- Inside a robot joint's strain-wave gear, this part clamps the boss of the flexible cup against a torque sensor.
- The boss is 40 mm across with a 26 mm bore, 3 mm thick. A 0.3 mm diamond-coated friction shim lies between it and the sensor.
- Eight M4 screws on a 33 mm circle come through sensor and boss, and stand 6.2 mm out of the boss. Two 3 mm dowels opposite each other on that circle, each midway between two screws, stand 4.2 mm out.
- Peak torque 200 Nm passes from boss to sensor.
- A 25 mm shaft turns through the middle at about 2500 rpm. The part also carries its lip seal, 25 x 32 x 4 mm, on the side away from the boss. Grease must not pass.
- Room: inside the cup, 60 mm across and 21 mm deep from the boss.
- Quantity: 240 a year.

Everything hangs on the clamp. At 4 kN a screw and a friction of 0.5 on the shim, eight screws pass 8 × 4 × 0.5 × 16.5 = 264 Nm, above the 200 Nm peak, and the dowels add to that.

The part follows the boss: 40 mm outside and 26 mm inside. That leaves only 1.5 mm of metal on each side of an M4 thread, and 6.2 mm of engagement, so I choose C45 steel over aluminium. It is turned from bar, then drilled, tapped and reamed.

At 14 mm thick it holds the seal's pocket, 32 mm across and 4 mm deep, and the threads behind it. The tapped holes are blind and stop 1.3 mm short of the pocket's floor, so grease can't creep along the screws. The dowel holes are finish-reamed together with the sensor's, so that both parts grip the same pins.

The part in CadQuery (millimetres):

```python
"""Large mounting plate. Clamps the flexspline on the sensor's hub, and carries the gear's lip seal; its holes are blind, and the rim of the clamped stack gets a bead of sealant, so that no grease passes. z = 0 is the joint's output face: the plate bears on the boss at z = 50.7, and the seal's pocket opens at z = 36.7."""

import cadquery as cq

TIGHT = 0.02  # on the diameter of a dowel's hole
LEAD = 0.4  # lead-in chamfer

SHIM, FLEX_BOSS, FLEX_DOWEL_LENGTH = 0.3, 3, 12

mount_screw = 5
cup_length = 34
lip_out, lip_width = 16, 4
plate, plate_thick = 20, 14
flex_r, flex_screw, flex_dowel = 16.5, 4, 3
sensor_thick = 7
journal = 25 / 2

# places along the axis that follow from the sizes
flex_bore = journal + 0.5
race_z = mount_screw + 4.5
gear_z = race_z + 10.5
sensor_z = gear_z + cup_length
plate_z = sensor_z - SHIM - FLEX_BOSS - plate_thick
motor_z = sensor_z + sensor_thick
head_z = motor_z + 1.5 - flex_screw

back, floor = plate_z + plate_thick, plate_z + lip_width

front_plane = cq.Workplane("XY", origin=(0, 0, plate_z))
back_plane = cq.Workplane("XY", origin=(0, 0, back))

pocket = front_plane.circle(lip_out).extrude(lip_width)
screw_holes = (
    back_plane.polarArray(flex_r, 0, 360, 8)
    .circle(flex_screw / 2)
    .extrude(floor + 1.3 - back)
)
dowel_holes = (
    back_plane.polarArray(flex_r, 22.5, 360, 2)
    .circle((flex_dowel - TIGHT) / 2)
    .extrude(head_z - FLEX_DOWEL_LENGTH - 1 - back)
)

result = (
    front_plane.circle(plate).circle(flex_bore).extrude(plate_thick)
    .cut(pocket)
    .faces("<Z").edges().chamfer(LEAD)
    .faces(">Z").edges(cq.selectors.RadiusNthSelector(-1)).chamfer(LEAD)
    .cut(screw_holes)
    .cut(dowel_holes)
)
```
